In a robot's wrist a round plate separates the oil-filled gear case in front from a dry belt drive behind. It carries the rear bearings of three parallel shafts. Its back is the datum.

The plate stands in a 200 mm bore, between a ledge at 0 and the gear case's face at 20 mm. M8 screws on a 172 mm circle, at 30° steps but none at (0, ±86), pass through it into the case. A film of flange sealant on the face at 20 mm keeps the oil in.

The shafts lie at (0, 0) and (0, ±75). Each runs in a 6004 bearing (20 x 42 x 12): the middle one from 3 to 15 mm, the outer two from 1.5 to 13.5 mm. Their seals face the oil and end at 20 mm: 32 x 4 in the middle, 42 x 6 outside. All three bearings must be able to slide a little.

Behind the middle shaft a motor bracket centres on a 72 mm spigot, 2.5 mm long, with four M8 screws on a 130 mm circle, at 45° to the axes. A belt roller's M6 screw comes in at (-14, -41). The belt pulls 640 N at peak. Quantity: 300 a year.

Which side each bearing enters from decides this plate. The middle one goes in from behind, under the bracket's 72 mm spigot, and a 32 mm bore beyond it takes the seal. The outer two go in from the front, each followed by its seal in the same 42 mm bore. A lip 1.5 mm thick, with a 36 mm opening, stops them at the back.

The seats are 42.01 mm, so the outer rings can slide, and the middle bearing has 0.1 mm of end play.

I turn the disc from 6061-T6 bar, 0.12 mm smaller than its bore, and mill the two outer seats. Ten through holes serve the main screws. Two more M6 screws, sunk in the back, hold the plate to the gear case while the wrist is built. A 6 mm dowel hole fixes its angle, because the outer shafts have to line up with shafts behind them. Bracket and roller screw straight into the plate.

The part in build123d (millimetres):

```python
"""Bearing plate."""

import math
from typing import NamedTuple
from build123d import *

class Screws(NamedTuple):
    """A screwed joint: places in the joint face, thread, screw length and the thickness that is clamped."""
    places: tuple
    size: int
    length: int
    grip: float

    @property
    def depth(self):
        return self.length - self.grip + 2 * PITCH[self.size]


class Round(NamedTuple):
    """A turned shape along z: steps (diameter, up to z) outside and inside, grooves (diameter, from z, to z), and the edges (diameter, z) that lead a seal on."""
    start: float
    outside: tuple
    inside: tuple = ()
    grooves: tuple = ()
    recesses: tuple = ()
    edge: float = 0.5
    leads: tuple = ()

    @property
    def end(self):
        return self.outside[-1][1]

    @property
    def d(self):
        return max(d for d, _ in self.outside)


class Gear(NamedTuple):
    module: float
    teeth: int
    start: float
    end: float

    @property
    def radius(self):
        return self.module * self.teeth / 2

    @property
    def tip(self):
        return self.module * (self.teeth + 2)


class Belt(NamedTuple):
    """An AT5 belt drive along x. The belt goes on slack, and a flanged roller inside it takes up the rest. The pulleys start at z = lift."""
    teeth: tuple
    centres: float
    width: float
    face: float
    lift: float
    roller: tuple
    screw_length: int

    @property
    def screw(self):
        return Screws((polar(ECCENTRIC, 0, self.roller),), 6, self.screw_length, self.lift + self.face - 6)


def polar(radius, angle, centre=(0, 0)):
    return centre[0] + radius * math.cos(math.radians(angle)), centre[1] + radius * math.sin(math.radians(angle))


def ring(d, count, first=0, centre=(0, 0)):
    return tuple(polar(d / 2, first + 360 * k / count, centre) for k in range(count))


def up(z, x=0, y=0):
    return Plane((x, y, z), (1, 0, 0), (0, 0, 1))


def down(z, x=0, y=0):
    return Plane((x, y, z), (1, 0, 0), (0, 0, -1))


PITCH = {3: 0.5, 4: 0.7, 5: 0.8, 6: 1, 8: 1.25, 10: 1.5, 12: 1.75, 16: 2, 20: 2.5, 24: 3}
CLEARANCE = {3: 3.4, 4: 4.5, 5: 5.5, 6: 6.6, 8: 9, 10: 11, 12: 13.5, 16: 17.5, 20: 22, 24: 25}
COUNTERBORE = {4: 8, 5: 10, 6: 11, 8: 15, 10: 18, 12: 20, 16: 26, 20: 33}
CENTRE = ((0, 0),)
WIDE_PLAY = 0.12
TIGHT = 0.01
LEAD = 0.5
B6002 = (15, 32, 9)
B6004 = (20, 42, 12)
B6804 = (20, 32, 7)
B61911 = (55, 80, 13)
SEAT_6002, SEAT_6004, SEAT_6804, PINION_SEAT = (outside + TIGHT for _, outside, _ in (B6002, B6004, B6804, B61911))  # H6: these outer rings slide
END_FLOAT = 0.1
SEAL_LEAD = 1.25, 2.5  # DIN 3760 lead-in cone: its rise and its length
HOLLOW_SEAL = (24, 32, 4)
WRIST_MOTOR_SCREWS = Screws(ring(130, 4, 45), 8, 30, 12)
PLATE_D = 200
PLATE_THICK = 20
J4_PINION, J4_WHEEL = Gear(1.5, 25, 23, 45), Gear(1.5, 75, 0, 18)
SHAFT_Y = J4_PINION.radius + J4_WHEEL.radius
CASE_SCREWS = Screws(tuple(p for p in ring(172, 12) if abs(p[0]) > 1), 8, 55, 38)
PLATE_SCREWS = Screws(ring(172, 2, 15), 6, 25, 13)
PLATE_PIN = polar(86, 165)
LANTERN_LENGTH = 106
LANTERN_SEAT = 72
PLATE_BEARING, PLATE_LIP, PLATE_LIP_BORE = 3, 1.5, 36
BEARING_PLATE = Round(0, ((PLATE_D - WIDE_PLAY, PLATE_THICK),),
                      ((LANTERN_SEAT, PLATE_BEARING), (SEAT_6004, PLATE_BEARING + B6004[2] + END_FLOAT), (HOLLOW_SEAL[1], PLATE_THICK)))
LANTERN_SCREWS = WRIST_MOTOR_SCREWS._replace(length=130, grip=WRIST_MOTOR_SCREWS.grip + LANTERN_LENGTH)
ECCENTRIC = 4
INPUT_BELT = Belt((27, 24), SHAFT_Y, 32, 36, 0, (37, 14), 40)
COVER_PIN = 6


def post(d, z0, z1, places=CENTRE, at=Plane.XY, draft=0, mode=Mode.ADD):
    """Round bosses or holes, d across at z1; with draft they widen toward z0."""
    root = d / 2 + abs(z1 - z0) * math.tan(math.radians(draft))
    way = Plane((0, 0, z0), (1, 0, 0), (0, 0, z1 - z0))
    one = Solid.make_cone(root, d / 2, abs(z1 - z0), way) if draft else Solid.make_cylinder(d / 2, abs(z1 - z0), way)
    add([at * Pos(*p) * one for p in places], mode=mode, clean=False)


def spun(points, at=Plane.XY):
    """The outline (radius, z), revolved."""
    return at * Solid.revolve(Face(Wire.make_polygon([(r, 0, z) for r, z in points])), 360, Axis.Z)


def sink(at, outline, places):
    tool = spun(outline)
    add([at * Pos(*p) * tool for p in places], mode=Mode.SUBTRACT, clean=False)


def drilled(at, d, depth, places=CENTRE):
    post(d, -depth, 1, places, at, mode=Mode.SUBTRACT)


def bored(at, d, depth, places=CENTRE):
    """A seat with a lead-in chamfer."""
    sink(at, [(0, -depth), (d / 2, -depth), (d / 2, -LEAD), (d / 2 + 2 * LEAD, LEAD), (0, LEAD)], places)


def threaded(at, size, pitch, depth, hole, places=CENTRE):
    core = (size - pitch) / 2
    sink(at, [(0, -hole), (core, -hole), (core, -depth), (size / 2, -depth), (size / 2, 1), (0, 1)], places)


def tapped(at, screws):
    pitch = PITCH[screws.size]
    threaded(at, screws.size, pitch, screws.depth, screws.depth + 2 * pitch, screws.places)


def cleared(at, screws, counterbore=0):
    """Clearance holes from the joint face up to the heads, and counterbores above them."""
    r, head = CLEARANCE[screws.size] / 2, COUNTERBORE.get(screws.size, 0) / 2
    top = [(r, screws.grip), (head, screws.grip), (head, screws.grip + counterbore)] if counterbore else [(r, screws.grip + 1)]
    sink(at, [(0, -1), (r, -1), *top, (0, top[-1][1])], screws.places)


def contour(shape, side):
    """Points (diameter, z) along the outside (1) or the inside (-1) of a turned shape, with its edges broken."""
    steps, points, z0 = shape.outside if side > 0 else shape.inside, [], shape.start
    if not steps or steps[-1][1] < shape.end:
        steps = (*steps, (0, shape.end))
    for k, (d, z1) in enumerate(steps):
        for z, way, other in ((z0, 1, k - 1), (z1, -1, k + 1)):
            rise = side * (d - steps[other][0]) / 2 if 0 <= other < len(steps) else math.inf
            drop, run = SEAL_LEAD if (d, z) in shape.leads else (shape.edge, shape.edge)
            points += [(d - side * 2 * drop, z), (d, z + way * run)][::way] if d and rise > drop else [(d, z)]
        z0 = z1
    return points


def turned(shape, at=Plane.XY):
    solid = spun([(d / 2, z) for d, z in contour(shape, 1) + contour(shape, -1)[::-1]])
    for d, z0, z1 in shape.grooves:
        solid -= spun([(d / 2, z0), (shape.d, z0), (shape.d, z1), (d / 2, z1)])
    for d, z0, z1 in shape.recesses:
        solid -= spun([(0, z0), (d / 2, z0), (d / 2, z1), (0, z1)])
    add(at * solid)


SHAFTS = (0, SHAFT_Y), (0, -SHAFT_Y)
INPUT_BELT_FACE = Plane((0, 0, 0), (0, -1, 0), (0, 0, -1))

with BuildPart() as part:
    turned(BEARING_PLATE)
    bored(up(PLATE_THICK), SEAT_6004, PLATE_THICK - PLATE_LIP, SHAFTS)
    drilled(down(0), PLATE_LIP_BORE, PLATE_THICK, SHAFTS)
    drilled(up(PLATE_THICK), CLEARANCE[CASE_SCREWS.size], PLATE_THICK, CASE_SCREWS.places)
    tapped(down(0), LANTERN_SCREWS)
    tapped(INPUT_BELT_FACE, INPUT_BELT.screw)
    cleared(down(PLATE_THICK), PLATE_SCREWS, 10)
    drilled(down(0), COVER_PIN, PLATE_THICK, [PLATE_PIN])

result = part.part
```
